- Upper front cover of an indoor robot's round body. Datum: the body's vertical axis and the floor; angles run from the robot's right, with 90° at the front.
- It meets a rear half on the plane through the axis, and a lower shell at height 265. The shared flank is an arc of radius 455, widest (300 from the axis) at height 320.
- A round deck, 410 across, lies inside its top, flush at height 575. The ledge between flank and deck is free to shape.
- It is held at three blocks under that ledge, at 45, 90 and 135°.
- Three M16 sonars with 19 mm flanges sit at height 400, at 60, 90 and 120°, and should look slightly upward.
- A rubber contact edge runs round it at height 320. Its 3 mm lead enters through a 6 mm hole at 162°.
- 20 a year; white, wiped daily.

A half egg 600 mm wide, at 20 a year, suits vacuum-formed ABS: one simple tool, and a skin light enough to handle alone. The wall is 3 mm.

Splitting the body on the plane through its axis makes this half widest at its open edge, so it comes off the tool forward. The ledge round the deck falls outward by 4°, which gives it draft at the front, and rolls into the flank on a 10 mm radius.

The deck's opening is routed to a radius of 205.6. That leaves 0.6 mm round the deck, the same gap as at the other seams.

The sonar holes are 16.5 mm and square to the surface, so the flanges sit flat. At height 400 the flank leans back, asin(80/455) = 10°, which turns the sonars upward without wedges. They and the lead hole are drilled in a jig, and the shell is then painted.

The model, in FreeCAD:

```python
"""Front shell."""

import math
import FreeCAD as App
import Part
from FreeCAD import Vector

BODY_R, FLANK_R, EQUATOR, WALL = 300, 455, 320, 3
BELLY_Z = 30
DECK_Z = 575
DECK_R = 205
RIM_FILLET = 10
RIM_DRAFT = 4
GAP = 0.6
SEAM_LOW = 265
PORT_HOLE = 16.5
SONAR_ANGLES, SONAR_Z = (60, 90, 120), 400  # they find glass, and what hangs higher than the body
EDGE_LEAD_D = 6
EDGE_LEAD_IN = 3
UPPER_EDGE = (EQUATOR, 75)  # height, and angle to each side of the front


def pos(x, y, z):
    return App.Placement(Vector(x, y, z), App.Rotation())


def holes(places, d, depth):
    """Holes that go down from each place."""
    cylinder = Part.makeCylinder(d / 2, depth, Vector(0, 0, -depth))
    return [cylinder.transformed(place.toMatrix()) for place in places]


def flank(z, inset=0):
    """Radius of the body at this height."""
    return math.sqrt((FLANK_R - inset) ** 2 - (z - EQUATOR) ** 2) - FLANK_R + BODY_R


def on_shell(angle, z):
    """A place on the body's flank, with z pointing out of it."""
    slope = math.degrees(math.asin((z - EQUATOR) / FLANK_R))
    turn = App.Placement(Vector(), App.Rotation(Vector(0, 0, 1), angle))
    tilt = App.Placement(Vector(), App.Rotation(Vector(0, 1, 0), 90 - slope))
    return turn * pos(flank(z), 0, z) * tilt


def direction(angle):
    """Unit vector in the XZ plane, at this angle from z towards x."""
    return Vector(math.sin(angle), 0, math.cos(angle))


def egg_profile(inset=0):
    draft = math.radians(RIM_DRAFT)
    low, high, slope = BELLY_Z + inset, DECK_Z - inset, math.tan(draft)
    rim = high - (flank(high, inset) - DECK_R) * slope

    # The rim fillet touches the flank's arc from inside, and the drafted deck from below
    r, flank_r = RIM_FILLET - inset, FLANK_R - inset
    flank_centre = Vector(BODY_R - FLANK_R, 0, EQUATOR)
    deck_distance = (Vector(flank(rim, inset), 0, rim) - flank_centre).dot(direction(draft))
    turn = math.acos((deck_distance - r) / (flank_r - r))
    fillet_centre = flank_centre + direction(draft + turn) * (flank_r - r)
    fillet_start = fillet_centre + direction(draft + turn) * r
    fillet_middle = fillet_centre + direction(draft + turn / 2) * r
    fillet_end = fillet_centre + direction(draft) * r

    belly = Vector(flank(low, inset), 0, low)
    deck_top = Vector(0, 0, rim + flank(rim, inset) * slope)
    bottom = Vector(0, 0, low)
    edges = [
        Part.Arc(belly, Vector(BODY_R - inset, 0, EQUATOR), fillet_start).toShape(),
        Part.Arc(fillet_start, fillet_middle, fillet_end).toShape(),
        Part.LineSegment(fillet_end, deck_top).toShape(),
        Part.LineSegment(deck_top, bottom).toShape(),
        Part.LineSegment(bottom, belly).toShape(),
    ]
    return Part.Face(Part.Wire(edges))


def egg(inset=0):
    """The body's outer form, or what lies that far inside it."""
    return egg_profile(inset).revolve(Vector(0, 0, 0), Vector(0, 0, 1), 360)


SONARS = [on_shell(a, SONAR_Z) for a in SONAR_ANGLES]
UPPER_EDGE_LEAD = on_shell(90 + UPPER_EDGE[1] - EDGE_LEAD_IN, UPPER_EDGE[0])

shell = egg().cut(egg(WALL))
shell = shell.common(Part.makeBox(700, 400, 400, Vector(-350, GAP / 2, SEAM_LOW + GAP)))
shell = shell.cut(
    holes([pos(0, 0, DECK_Z + 30)], 2 * (DECK_R + GAP), 50)
    + holes([place * pos(0, 0, 2) for place in SONARS], PORT_HOLE, 10)
    + holes([UPPER_EDGE_LEAD * pos(0, 0, 2)], EDGE_LEAD_D, 10)
)

result = shell.removeSplitter()
Part.show(result)
```
